This part carries a quad's driven, steered right front wheel. The datum is where the wheel's axis crosses the steering axis. Dimensions are in mm.

- Wheel bearing: 30 × 55 × 32, from 33 to 65 outboard. It must be held both ways. The hub's neck, 38 across, leaves it outboard, and the brake disc's screw heads turn from 69.6 outboard.
- Ball joints: centres 95 above (13.4 inboard, 7.5 rearward) and 95 below (13.4 outboard, 7.5 forward). Their upright studs point at the wheel's axis, with a 1:8 taper, 15 across at 25 from the ball.
- Tie rod: an M10 bolt, upright, 36 inboard, 118 rearward and 19 up. The rod's end sits on a face 33 up; the rod pulls at 46 up and rises inboard at 10°.
- Brake caliper: two M8 bolts 52 forward, 30 above and below, on a face 48 outboard.
- A booted drive joint of 36 radius turns at the datum. As it swivels, its boot's edge sweeps 41 from there, inboard of the bearing.
- Everything stays within 149 of the wheel's axis, inside the rim.
- Loads: 4.5 kN from the tie rod at 22° of lock, 2.8 kN at a ball joint and 400 N m of braking.
- 50 a year; mud and stones.

Bearing, two ball joints, tie rod and caliper all pull on one small piece in different directions. Welded up, it would distort at the bearing; milled from solid, most of the block would be chips. I choose an investment casting in alloy steel, and machine only the seats.

A 72 mm boss surrounds the bearing. Its bore is open inboard and ends in a 3 mm lip outboard. The bearing goes in from inboard, and a circlip in a 58 mm groove holds it.

A 12 mm web joins the boss to two ears, 14 mm thick, which start 56 mm above and below the axis and so clear the drive joint. Their taper holes are milled. The caliper bolts to the same web.

The steering arm is 14 mm thick. Where it leaves the web, 4.5 kN at a lever of 94 mm bends its 24 mm width to about 310 MPa. The rod slopes and pulls 27 mm above the arm's middle, which bends the 14 mm thickness too and adds about 130 MPa. Plain cast steel yields at about 300 MPa, so in that the arm would bend. I therefore specify cast 42CrMo4, quenched and tempered to a yield of at least 700 MPa before the seats are machined. Even then, 440 MPa is high for a casting and needs a proof load. Each finished knuckle is held by its boss and pulled at the tie rod's hole with 6 kN, along the rod's line at 22° of lock. That is a third over the working load and stresses the arm to about 590 MPa, still below yield; it must spring back fully and show no crack under magnetic particles. The arm's end thickens to 28 mm to bring the rod up to height. Fillets round the boss and arm spread the stress and help the metal to flow.

The part in FreeCAD (millimetres):

```python
"""Right knuckle: cast 42CrMo4, quenched and tempered to a yield of at least 700 MPa before machining; its steering arm is proof-loaded with 6 kN."""

import math
import FreeCAD as App
import Part
from FreeCAD import Vector

X = Vector(1, 0, 0)
Z = Vector(0, 0, 1)
CLEAR = {5: 5.5, 6: 6.6, 8: 9, 10: 11, 12: 13}  # clearance holes, ISO 273 medium, but fine for M12


def tan(degrees):
    return math.tan(math.radians(degrees))


BALL_Z = 95
KINGPIN_LEAN, CASTER = 8, 4.5  # 17 of scrub radius and 24 of trail; the steering axis runs through the half-shaft's outer joint
BALL = Vector(-BALL_Z * tan(KINGPIN_LEAN), BALL_Z * tan(CASTER), BALL_Z)  # from there to the upper ball joint; the lower one lies opposite
SEAT_FIT = 0.03  # within P7, for the bearing's outer ring
HUB_BEARING, HUB_BEARING_X = (30, 55, 32), 33
KNUCKLE_BOSS, KNUCKLE_WEB, EAR_Z, EAR_W = (72, 27, 68), (36, 48), (56, 70), 46
STEER_EYE, STEER_EYE_H, CALIPER_BOLTS = (-36, 118, 19), 28, [(-52, 30), (-52, -30)]  # at this height the tie rod swings with the wishbones
STUD_D, STUD_TAPER = 15, 1 / 8  # the ball joints' studs, where they enter the ears


def outline(corners):
    """A polygon; a corner's third number is its radius."""
    points = [Vector(c[0], c[1], 0) for c in corners]
    stops = []
    for i, (c, p) in enumerate(zip(corners, points)):
        if len(c) > 2:
            r = c[2]
            u = (points[i - 1] - p).normalize()
            v = (points[(i + 1) % len(points)] - p).normalize()
            half = u.getAngle(v) / 2
            inward = (u + v).normalize()
            reach = r / math.tan(half)
            stops.append((p + u * reach, p + inward * (r / math.sin(half) - r), p + v * reach))
        else:
            stops.append((p,))
    edges = []
    for i, stop in enumerate(stops):
        edges.append(Part.LineSegment(stops[i - 1][-1], stop[0]).toShape())
        if len(stop) > 1:
            edges.append(Part.Arc(*stop).toShape())
    return Part.Face(Part.Wire(edges))


def plate(corners, bottom, height):
    face = outline(corners)
    face.translate(Vector(0, 0, bottom))
    return face.extrude(Vector(0, 0, height))


def drill(shape, d, spots, along=Z, depth=None, reach=120):
    """Holes through (reach long, about each spot), or blind from each spot."""
    for p in spots:
        start = Vector(*p) if depth else Vector(*p) - along * (reach / 2)
        shape = shape.cut(Part.makeCylinder(d / 2, depth or reach, start, along))
    return shape


def stud_radius(depth):
    return (STUD_D - depth * STUD_TAPER) / 2


def knuckle_casting():
    """The left one."""
    (d, inner, outer), (back, front), (x, y, z) = KNUCKLE_BOSS, KNUCKLE_WEB, STEER_EYE
    (fore, aft), (low, high) = (BALL.y - EAR_W / 2, BALL.y + EAR_W / 2), EAR_Z
    boss = Part.makeCylinder(d / 2, outer - inner, Vector(inner, 0, 0), X)
    web = outline([(fore, high), (fore, 50, 6), (-64, 44, 11), (-64, -44, 11), (-aft, -50, 4), (-aft, -high), (-fore, -high), (-fore, -45, 10), (46, -12, 10), (46, z + 7), (aft, 48, 10), (aft, high)])
    web.Placement = App.Placement(Vector(back, 0, 0), App.Rotation(Vector(1, 1, 1), 120))  # x to y, y to z
    p = boss.fuse(web.extrude(X * (front - back))).removeSplitter()
    p = p.makeFillet(2, [e for e in p.Edges if isinstance(e.Curve, Part.Circle) and e.Length > 3 * d and back - 1 < e.CenterOfMass.x < front + 1])

    for level, bottom in ((1, low), (-1, -high)):
        tip, middle = level * BALL.x - 17, level * BALL.y
        ear = plate([(tip, middle - EAR_W / 2, 20), (back + 1, middle - EAR_W / 2), (back + 1, middle + EAR_W / 2), (tip, middle + EAR_W / 2, 20)], bottom, high - low)
        p = p.fuse(ear).removeSplitter()
    p = p.makeFillet(2, [e for e in p.Edges if abs(e.CenterOfMass.x - back) < 0.1 and abs(abs(e.CenterOfMass.z) - low) < 0.1])

    p = p.fuse(plate([(inner, 20), (front, 20), (front, y + 12, 5), (x + 4, y + 12), (x + 4, y - 12), (inner - 18, 76, 20), (inner, 40)], z - 7, 14)).removeSplitter()
    p = p.fuse(plate([(x - 12, y - 12, 11.9), (back + 1, y - 12), (back + 1, y + 12), (x - 12, y + 12, 11.9)], z - STEER_EYE_H / 2, STEER_EYE_H)).removeSplitter()
    arm = []
    for e in p.Edges:
        c = e.CenterOfMass
        if isinstance(e.Curve, Part.Line) and abs(abs(c.z - z) - 7) < 0.05:
            if (y - 13 < c.y < y + 5 and c.x < back + 2) or (abs(c.x - back) < 0.1 and c.y < 50):
                arm.append(e)
    p = p.makeFillet(1, arm)
    return drill(p, HUB_BEARING[1] - 10, [(outer, 0, 0)], X)


def knuckle():
    _, outside, width = HUB_BEARING
    p = knuckle_casting()
    p = drill(p, outside - 6, [(HUB_BEARING_X, 0, 0)], X, 60)
    p = drill(p, outside - SEAT_FIT, [(HUB_BEARING_X + width, 0, 0)], -X, HUB_BEARING_X + width - KNUCKLE_BOSS[1])
    p = drill(p, 58, [(HUB_BEARING_X, 0, 0)], -X, 2.15)  # circlip groove to DIN 472
    for level in (1, -1):
        start = Vector(BALL.x, BALL.y, EAR_Z[1]) * level
        p = p.cut(Part.makeCone(stud_radius(0), stud_radius(EAR_Z[1] - EAR_Z[0]), EAR_Z[1] - EAR_Z[0], start, Z * -level))
    p = drill(p, 10.2, [STEER_EYE])
    return drill(p, CLEAR[8], [(KNUCKLE_WEB[0], *at) for at in CALIPER_BOLTS], X, reach=30)


part = knuckle()

result = part.mirror(Vector(0, 0, 0), X)
Part.show(result)
```
